This shaft passes the motor's torque to the belt that carries a 4 kg print head up and down. If anything slips on it, the head falls.

Positions run along the axis from the middle of the bearing pair, plus to the right:
- Two bearings, 10 x 26 x 8 mm, sit at -15 to -7 and at 7 to 15. They turn under a steady belt pull and must not creep on the shaft.
- Driven wheel, bore 10.02 mm: -37 to -15.
- Belt pulley, bore 10.02 mm: its working face starts at 23.5 and its hub ends at 54.5.
- Both hubs have 3 mm keyways to DIN 6885, with a set screw over the key.
- Torque: 1.7 N m continuous, 5.1 N m peak, at 360 rev/min.
- Belt pull: 320 N at 34, and 200 N at -31.5.
- The motor's plate closes the space at -50, and a guard at 56.
- Yearly need: 200.

Bending is worst at the right-hand bearing: 320 N x 23 mm on a 10 mm section gives 75 MPa. C45 carries that with a good margin, so the shaft keeps the hubs' 10 mm throughout.

A collar, 14 mm in diameter and 8.5 mm long, fills the gap between bearing and pulley and locates both. The bearings go on from the left, up to the collar.

The load stands still while the inner rings turn, and a loose ring would creep. The 30 mm under the bearings is therefore ground to 10.004 mm for a light press fit. The rest is 9.99 mm, so hubs and bearings slide over it.

Keys carry the torque, because set screws alone could slip. At 5.1 N m each key passes about 1,000 N. The two seats are 16 mm long and 1.8 mm deep. The right-hand one starts beyond the belt's centre, where bending is small.

CAD program (FreeCAD, mm):

```python
"""Scan shaft."""

import FreeCAD as App
import Part
from FreeCAD import Vector

X, Z = Vector(1, 0, 0), Vector(0, 0, 1)
PROFILE_T = 30
PULLEY_W = 21
SHAFT_D = 10
COLLAR_D = 14
HUB_L = 10
MAST_SIDE = PROFILE_T / 2
SCAN_BELT_X = 34
SCAN_SHAFT_X = (-37, 55)
SCAN_SET_X = (-MAST_SIDE - 1 - HUB_L / 2, SCAN_BELT_X + (PULLEY_W + HUB_L) / 2)
KEY_X = [x - 5 for x in SCAN_SET_X]
KEY_W = 3
KEY_L = 16
KEY_FLOOR = SHAFT_D / 2 - 1.8


def rod(at, way, d, length):
    return Part.makeCylinder(d / 2, length, Vector(*at), way)


def slot(middle, length, width, depth):
    """A round-ended slot along Z, cut outwards along X from its floor."""
    r = width / 2
    half = length / 2 - r
    a = middle + Vector(0, -r, -half)
    b = middle + Vector(0, r, -half)
    c = middle + Vector(0, r, half)
    d = middle + Vector(0, -r, half)
    outline = Part.Wire([
        Part.Arc(a, middle + Vector(0, 0, -length / 2), b).toShape(),
        Part.LineSegment(b, c).toShape(),
        Part.Arc(c, middle + Vector(0, 0, length / 2), d).toShape(),
        Part.LineSegment(d, a).toShape(),
    ])
    return Part.Face(outline).extrude(X * depth)


JOURNAL_D = SHAFT_D - 0.01  # slides through bearings and hubs
SCAN_JOURNAL_D = SHAFT_D + 0.004
SCAN_COLLAR = (MAST_SIDE, SCAN_BELT_X - PULLEY_W / 2)

shaft = rod((0, 0, SCAN_SHAFT_X[0]), Z, JOURNAL_D, SCAN_SHAFT_X[1] - SCAN_SHAFT_X[0])
shaft = shaft.makeChamfer(0.5, [e for e in shaft.Edges if isinstance(e.Curve, Part.Circle)])
shaft = shaft.fuse(rod((0, 0, -MAST_SIDE), Z, SCAN_JOURNAL_D, PROFILE_T)).removeSplitter()
shaft = shaft.fuse(
    rod((0, 0, SCAN_COLLAR[0]), Z, COLLAR_D, SCAN_COLLAR[1] - SCAN_COLLAR[0])
).removeSplitter()
for x in KEY_X:
    shaft = shaft.cut(slot(Vector(KEY_FLOOR, 0, x), KEY_L, KEY_W, KEY_W))

result = shaft
Part.show(result)
```
